Two flat steel levers, one on each face of a window's lift arm, must turn as one. This piece joins them through the arm and is the bearing between them.

Requirements, from the joint's axis:
- It turns in a 24.0 mm hole in the arm, which is 2.8 mm thick over its running faces.
- The levers need about 0.2 mm of end play in all.
- Each lever comes with four weld projections, 2.5 mm across and 0.8 mm high, on a 7.5 mm square.
- One lever has a 5 mm hole through it, centred 11 mm from the axis.
- It carries 30 N m between the levers and 650 N against the arm when the window stalls.
- Weld spatter must not reach the running surface.
- The joint is greased and sees damp; 200,000 a year.

The piece is a plain disc, cold-headed from C10C, a soft steel that welds well. At 23.8 mm it has 0.2 mm of play in the hole. Its rim is 3.0 mm high, so the levers close on the rim and keep 0.2 mm of end play over the 2.8 mm arm, however far the projections melt.

Both faces are sunk 0.25 mm inside a radius of 7.8 mm and slope up to the rim at 8.1 mm. That leaves room for the flattened welds, which end at 7.55 mm, and the rim round it shuts the spatter in. The one lever's 5 mm hole sets this size: it reaches from 8.5 to 13.5 mm from the axis, so 0.4 mm of rim is left inside it. Sunk to 9 mm, with the rim from 9.5 mm, the face would open into the hole by up to 1 mm and let spatter out beside the running surface. Four welds of 4.5 mm, 5.3 mm from the axis, carry 30 N m at 89 MPa. They end 4.3 mm inside the running surface. The rim's edges are rounded by 0.3 mm, and no undercut stops the disc leaving the heading die.

The part in CadQuery (millimetres):

```python
"""Crossing disc."""

import cadquery as cq

ARM_T = 2.5
LAND_H = 0.3
CROSSING_D, END_PLAY = 24, 0.1  # at each face of the lift arm
FACE_Z = LAND_H + END_PLAY + ARM_T
UNDER_Z = -ARM_T - END_PLAY
NUGGET_H = 0.25
PLAY = 0.2

CROSSING_R, CROSSING_H = (CROSSING_D - PLAY) / 2, FACE_Z - ARM_T - UNDER_Z
CROSSING_SIDE = [
    (0, NUGGET_H),
    (7.8, NUGGET_H),
    (8.1, 0),  # the rim starts inside the lever's hole, which reaches in to 8.5
    (CROSSING_R, 0),
    (CROSSING_R, CROSSING_H),
    (8.1, CROSSING_H),
    (7.8, CROSSING_H - NUGGET_H),
    (0, CROSSING_H - NUGGET_H),
]

result = (
    cq.Workplane("XZ")
    .polyline(CROSSING_SIDE)
    .close()
    .revolve(360, (0, 0, 0), (0, 1, 0))
    .faces("%CYLINDER")
    .edges("%CIRCLE")
    .fillet(0.3)
)
```
